A robot's head is bolted down through a hollow crossbar, and tightening the bolts would dent the bar's walls. Your part prevents that.

The crossbar is mild steel square tube, 38.1 mm outside with a 1.5 mm wall. Two M5 bolts pass straight through it from below, 42 mm to each side of its middle. Their heads are 9.5 mm across. The head's steel bracket lies on top, under the nuts. The bar's holes will be drilled to suit your part, which should stay in place when the bolts are out. The bar is welded into its frame and then painted.

Count on 3,500 N of tension in each bolt. 1,600 a year.

The bolt's tension has to pass from head to bracket without touching the tube's walls. A plain steel sleeve as long as the bar is deep, 38.1 mm, does that: its ends lie flush with both faces.

Tube of 9.525 mm with a 2 mm wall leaves a bore of 5.5 mm, so an M5 bolt drops through with half a millimetre to spare. Its outside is the same as the bolt head's, so the head lands on the sleeve's end.

The ring has 47 mm² of section, and 3,500 N gives 74 MPa, well under the 235 MPa of the steel. The sleeve is S235 like the bar, so it can be welded in at its ends and painted with the frame. The welds are then dressed flush with the bar, because the bolt's head and the bracket seat on them. The sleeve itself is only sawn to length and deburred, inside and out.

The part in CadQuery (millimetres):

```python
"""Crush sleeve."""

import cadquery as cq

tube = 38.1
crush_d = 9.525
crush_wall = 2

bore = crush_d - 2 * crush_wall
outside = crush_d
length = tube

result = cq.Workplane("XY").circle(outside / 2).circle(bore / 2).extrude(length)
```
